- A main thruster of an underwater vehicle hangs beside a flat boom. Its rear end is bolted on; this part steadies the motor further forward along its housing.
- Motor: 84 diameter, smooth, axis 45 from the boom's inner face. It is slid in from one end.
- Boom: 64 wide, 20 thick, with two countersunk M5 × 25 screws from outside, 21 to each side of the motor's axis.
- Room along the motor: from its housing's rear edge, 22, to its far flange at 122. The screws are at 31.
- Worst load: a knock on the propeller's duct pulls the motor off the boom with 1.4 kN here.
- Sea water, 24 a year.

With 1.4 kN trying to pull the motor away, a closed ring is safer than a saddle with a strap, and it needs no extra screws. It is cut by laser from 15.88 plate of 6061, and the bore is then milled to 84.1, so it slides over the housing with 0.05 all round. The flat toward the boom is milled in the same setting, since a laser's edge on plate this thick does not keep its 45 from the axis within that 0.05.

The outside is 100, which leaves a wall of 8. The walls pull about 46 from the axis and the screws hold at 21, so the worst place is beside the threads: 700 N × 25 mm on a section 10.9 wide and 8.6 deep gives at most about 130 MPa, under half of what 6061-T6 stands.

On the boom's side the ring ends in a flat, 45 from the axis and 60 wide, so it seats squarely. Only 3 mm is left in the middle of the flat, so the threads sit at ±21, where the metal is 8.6 deep. The M5 screws reach about 5 mm into it and stop short of the motor. Each bears 0.7 kN of the pull, and more from the lever: its 17.5 N m press the flat on the boom, about 10 mm nearer the middle than the screw, which adds some 1.75 kN. An M5 in A4-70 stands these 2.5 kN, for it yields at about 6.

The model, in build123d:

```python
"""Motor ring. The motor's axis is z, the boom lies toward -x, and z = 0 is the ring's middle, at 31 along the motor."""

import functools
from collections import namedtuple
from build123d import *

TUBE_D = 64
BOOM_Y = 470
MAIN_Y = 425
MOTOR_D = 84
CLAMP_D = 100
CLAMP_T = 15.88
X = Vector(1, 0, 0)
SIDES = (-1, 1)
PITCH = {3: 0.5, 4: 0.7, 5: 0.8, 6: 1, 8: 1.25, 10: 1.5, 12: 1.75, 16: 2}


def facing(at, z, x=None):
    return Plane(at, x_dir=x, z_dir=z).location


Bore = namedtuple("Bore", "at along d depth tap thread sink ream", defaults=(0, 0, 0, 0))


def tapped(at, along, m, thread):
    return Bore(Vector(at), Vector(along), round(m - PITCH[m] + 0.01, 1), thread + 3 * PITCH[m], m, thread)


def tapped_through(at, along, m, through):
    return tapped(at, along, m, through + 2.5 * PITCH[m])


@functools.cache
def cutter(d, depth, tap, thread, sink, ream):
    r = (ream or d) / 2
    if sink:
        mouth = [(sink / 2 + 1, 1), (r, r - sink / 2)]
    else:
        mouth = [(tap / 2, 1), (tap / 2, -thread), (r, -thread)] if tap else [(r, 1)]
    corners = [(0, 1), *mouth, (r, -depth), (0, -depth - 0.6 * r)]
    return Solid.revolve(Face(Wire.make_polygon([(r, 0, z) for r, z in corners])), 360, Axis.Z)


def drill(holes):
    add([facing(h.at, -h.along) * cutter(*h[2:]) for h in holes], mode=Mode.SUBTRACT)


FLAT = BOOM_Y - MAIN_Y
CLAMP_SCREW_Y = 21
CLAMP_HOLES = [tapped_through((-FLAT, s * CLAMP_SCREW_Y, 0), X, 5, 10) for s in SIDES]


def clamp_outline(bore=MOTOR_D + 0.1):
    with BuildSketch() as clamp:
        Circle(CLAMP_D / 2)
        with Locations((-FLAT, 0)):
            Rectangle(20, CLAMP_D, align=(Align.MAX, Align.CENTER), mode=Mode.SUBTRACT)
            Rectangle(20, TUBE_D - 4, align=(Align.MIN, Align.CENTER))
        Circle(bore / 2, mode=Mode.SUBTRACT)
    return clamp.sketch


outline = clamp_outline()
holes = CLAMP_HOLES
thick = CLAMP_T

with BuildPart() as piece:
    extrude(outline, thick / 2, both=True)
    if holes:
        drill(holes)

result = piece.part
```
